A research robot's touchscreen needs a housing that also carries a lidar above it. Datum: centre of the screen, in the plane of the bezel's front face, x across, y up the screen, z towards the viewer.

- Screen: body 238 x 158 mm; VESA 75 pads at z = -48, M4. Its glass clamps a 2 mm bezel, 284 mm wide, y = -100 to 97, which needs support behind it.
- The screen's keys and ports are on both sides, at y = 75 and -66, near z = -25.
- Column behind: flanges for four M4 screws at x = ±97, y = 20 and -55.
- Lidar bracket on top: two M5 nuts at x = ±40, z = -28, in a foot 130 mm wide. Lidar and bracket weigh about 1.5 kg, have their centre of mass about 100 mm above the case and are shaken at up to 3 g.
- Leads enter from below.
- Nothing may show past the bezel.
- 100 a year, dry use, white.

The screen fixes the depth. In 2 mm sheet, the back lies at z = -50 so that its inner face meets the VESA pads, and the walls end at z = -2 behind the bezel. Tightening the four screen screws then clamps bezel, case and screen together.

The case is a five-sided box of 284 x 194 mm, folded from one blank of 5052-H32, which bends well and stays light high up on the robot. The top and bottom walls stop 4.5 mm short at each end to leave room for the corner bends.

The 1.5 kg of lidar and bracket at 3 g is 44 N. Up and down, the folded top wall carries it 22 mm from the back, which is 1 N·m. Fore and aft is worse: 100 mm above the wall it makes 4.4 N·m, and the wall hangs from its back fold alone. Over the 130 mm of the bracket's foot, the section modulus is 130 x 2² / 6 = 87 mm³ and the stress 51 MPa. 5052-H32 yields at about 160 MPa, so the wall holds.

Of three 16 mm holes in the bottom, one takes the leads. The other two lie straight below the bracket's screw holes, so a long driver reaches the bracket's screws before the screen goes in. Side windows of 15 x 30 mm open onto keys and ports.

The part in CadQuery (millimetres):

```python
"""Screen case."""

import cadquery as cq

SIDES = (1, -1)  # the signs of mirrored places, in x or in y

CLEAR = {3: 3.4, 4: 4.5, 5: 5.5, 6: 6.6}  # clearance holes
CLINCH = {4: (5.4, 7.9, 2), 5: (6.4, 8.7, 2)}  # shank, body, height
SHEET = 2
GROMMET_HOLE = 16
CASE_W = 284
CASE_H = 194
CASE_D = 50
VESA = 75
CASE_HOLES = [(s * 97, y) for s in SIDES for y in (20, -55)]
VESA_HOLES = [(a * VESA / 2, b * VESA / 2) for a in SIDES for b in SIDES]  # VESA 75
BRACKET_HOLES = [(s * 40, -28) for s in SIDES]


def drill(plane, origin, d, depth, places):
    """Cutters for round holes, running against the plane's normal if depth is negative."""
    return cq.Workplane(plane, origin=origin).pushPoints(places).circle(d / 2).extrude(depth)


def block(length, width, height, r):
    """A block along x with its two long bottom edges rounded."""
    return (
        cq.Workplane("XY")
        .box(length, width, height, centered=(True, True, False))
        .edges("|X and <Z")
        .fillet(r)
    )


def channel(length, width, height, t, r):
    """Sheet of thickness t bent at inside radius r into a channel along x, open at the top."""
    inside = block(length, width - 2 * t, height, r).translate((0, 0, t))
    return block(length, width, height, r + t).cut(inside)


CASE_WAYS = [(x, -28) for x in (-124, -40, 40)]  # the leads, and the driver for the lidar bracket's screws

x, y, rim, gap = CASE_W / 2, CASE_H / 2, -SHEET, 4.5
height = CASE_D + rim
setback = 2 * SHEET  # outside radius of the bends

base = cq.Workplane("XY").box(
    CASE_W - 2 * setback, CASE_H - 2 * setback, SHEET, centered=(True, True, False)
)
ends = channel(CASE_W - 2 * gap, CASE_H, height, SHEET, SHEET)
sides = channel(CASE_H - 2 * gap, CASE_W, height, SHEET, SHEET).rotate((0, 0, 0), (0, 0, 1), 90)
# above the corner reliefs the sides run the full height of the case
wide_sides = (
    cq.Workplane("XY", origin=(0, 0, 6))
    .pushPoints([(s * (x - SHEET / 2), 0) for s in SIDES])
    .box(SHEET, CASE_H, height - 6, centered=(True, True, False))
)
case = base.union(ends).union(sides).union(wide_sides).translate((0, 0, -CASE_D))

# windows for the screen's keys and ports
windows = (
    cq.Workplane("YZ")
    .pushPoints([(75, -25), (-66, -25)])
    .rect(15, 30)
    .extrude(x, both=True)
    .edges("|X")
    .fillet(2)
)

result = (
    case.cut(windows)
    .cut(drill("XY", (0, 0, -CASE_D), CLINCH[4][0], SHEET, CASE_HOLES))
    .cut(drill("XY", (0, 0, -CASE_D), CLEAR[4], SHEET, VESA_HOLES))
    .cut(drill("XZ", (0, y - SHEET, 0), CLEAR[5], -SHEET, BRACKET_HOLES))
    .cut(drill("XZ", (0, -y, 0), GROMMET_HOLE, -SHEET, CASE_WAYS))
)
```
